One of these plates closes each end of a servo motor's rotor, covers the ends of its magnets and gives balancing putty a place from which it cannot be thrown at 2,000 rpm; 4,000 are needed a year. From the stack's end face as datum, the magnets reach 109 mm across, the shaft is 50 mm, and four M5 tie rods on an 86 mm circle stand out 12.5 mm and take nuts 4.7 mm high. A bandage 0.5 mm thick runs off the magnets and 13 mm along the plate, where a metal ring with a 1 mm wall traps its edge, and the finished rotor must slide through a stator bore of 112 mm; torque does not pass through the plate.

The plate touches the magnets' ends, so it must not carry flux; steel would short them. I turn it from 6061-T6 tube slugs and then drill the four 5.5 mm holes.

The web is 6 mm thick, which leaves each rod 1.8 mm past its nut. A rim, 3.8 mm thick, runs on to 15 mm from the stack. It supports the bandage, and its 100 mm bore holds the putty from outside, so speed presses the putty on.

Outside, the plate is 109 mm for the first 2 mm, level with the magnets, and then slopes down to 107.6 mm. Bandage and ring add 3 mm to the diameter. On the step they come to 110.6 mm and clear the stator by 0.7 mm a side; without it they would measure 112 mm and not pass. The shaft bore has 0.04 mm of play.

The model, in build123d:

```python
"""End plate."""

from math import cos, radians, sin, sqrt
from build123d import *

LEAD = 0.5  # lead-in chamfer
PLAY = 0.04
CLEAR = {2.5: 3, 3: 3.4, 4: 4.5, 5: 5.5, 8: 9}  # clearance holes, ISO 273
SEAT_D = 50
POLES = 8
RODS = 4
ROD_CIRCLE = 86
MAGNET_D = 109
PLATE_T, PLATE_LAND, PLATE_L, PLATE_STEP_D, PLATE_RIM_BORE = 6, 2, 15, 107.6, 100


def polar(r, angle):
    return r * cos(radians(angle)), r * sin(radians(angle))


def on_circle(d, count, start=0):
    return [polar(d / 2, start + 360 * k / count) for k in range(count)]


def chamfered(corners):
    """The points (diameter, z) of a turned outline whose corners are (diameter, z) or (diameter, z, chamfer)."""
    points = []
    for k, (d, z, *size) in enumerate(corners):
        if not size:
            points.append((d, z))
            continue
        for other in (corners[k - 1], corners[(k + 1) % len(corners)]):
            share = size[0] / sqrt((other[0] - d) ** 2 / 4 + (other[1] - z) ** 2)
            points.append((d + (other[0] - d) * share, z + (other[1] - z) * share))
    return points


def half_section(corners, rounds=(), radius=0):
    """The sketch to revolve about Z; the corners listed in rounds get the radius."""
    with BuildSketch(Plane.XZ) as sketch:
        with BuildLine():
            Polyline([(d / 2, z) for d, z in chamfered(corners)], close=True)
        make_face()
        if rounds:
            fillet([v for v in sketch.vertices() if any(abs(v.X - d / 2) + abs(v.Y - z) < 1e-4 for d, z in rounds)], radius)
    return sketch.sketch


POLE_PITCH = 360 / POLES
ROD_PLACES = on_circle(ROD_CIRCLE, RODS, POLE_PITCH / 2)
PLATE_OUTSIDE = [(MAGNET_D, 0), (MAGNET_D, PLATE_LAND), (PLATE_STEP_D, PLATE_LAND + 2), (PLATE_STEP_D, PLATE_L, LEAD)]
PLATE_INSIDE = [(PLATE_RIM_BORE, PLATE_L), (PLATE_RIM_BORE, PLATE_T), (SEAT_D + PLAY, PLATE_T, LEAD), (SEAT_D + PLAY, 0, LEAD)]

with BuildPart() as plate:
    revolve(half_section(PLATE_OUTSIDE + PLATE_INSIDE), Axis.Z)
    with Locations(*ROD_PLACES):
        Hole(CLEAR[5] / 2)

result = plate.part
```
